Where a servo's lead leaves its case, this piece must keep out dust, stop sharp bends and keep pulls on the lead away from the solder joints. The opening is 5.2 mm wide and 2.8 mm high in a 1.15 mm wall, split by a seam, so that the two case parts close round the piece. The lead is three 1.2 mm cores side by side. Inside the wall there is room 7.2 mm wide; outside, the lead may be bent by hand at any angle, between -10 and 45 °C. 20,000 are needed a year.

Sealing and grip both call for something soft that the case can squeeze, so it is moulded in NBR. The neck is 5.5 x 3.1 mm, 0.3 mm over the opening each way, so closing the seam presses the rubber on the cores and relieves the joints.

Flanges of 6.8 x 4 mm trap it on both sides of the wall, 1.2 mm thick outside and 1 mm inside, and the inner one fits the 7.2 mm room. A sleeve runs on for 5.1 mm and narrows from 5.6 x 3 mm to 5.2 x 2.7 mm, so it bends more easily towards its end. The way for the lead is a straight 3.6 x 1.2 mm slot, which a blade in the mould can form. It leaves 0.75 mm of rubber at the tip, enough to fill.

CAD program (CadQuery, mm):

```python
"""Grommet. Lies along x, the outside of the case wall at x = 0."""

import cadquery as cq

wall = 1.15
core_d = 1.2
notch_w, notch_h, flange_w, flange_h, flange_r = 5.2, 2.8, 6.8, 4, 0.6
neck_squeeze = 0.3  # the notch closes the rubber on the lead and so relieves the solder joints
outer_flange_t, inner_flange_t, sleeve_l = 1.2, 1, 5.1
sleeve_root, sleeve_tip, sleeve_r = (5.6, 3), (5.2, 2.7), 0.7  # the tip is slimmer, with a wall that still fills


def across(x):
    return cq.Workplane("YZ", origin=(x, 0, 0))


def flange(x, length):
    return (
        across(x)
        .box(flange_w, flange_h, length, centered=(True, True, False))
        .edges("|X")
        .fillet(flange_r)
    )


outer_flange = flange(0, outer_flange_t).faces(">X").edges().fillet(flange_r / 2)
inner_flange = flange(-wall - inner_flange_t, inner_flange_t)
neck = across(-wall).rect(notch_w + neck_squeeze, notch_h + neck_squeeze).extrude(wall)

root = cq.Sketch().rect(*sleeve_root).vertices().fillet(sleeve_r)
tip = cq.Sketch().rect(*sleeve_tip).vertices().fillet(sleeve_r)
sleeve = (
    across(outer_flange_t)
    .placeSketch(root, tip.moved(cq.Location(cq.Vector(0, 0, sleeve_l))))
    .loft()
)

bore = across(0).slot2D(3 * core_d, core_d).extrude(2 * sleeve_l, both=True)

result = outer_flange.union(neck).union(inner_flange).union(sleeve).cut(bore)
```
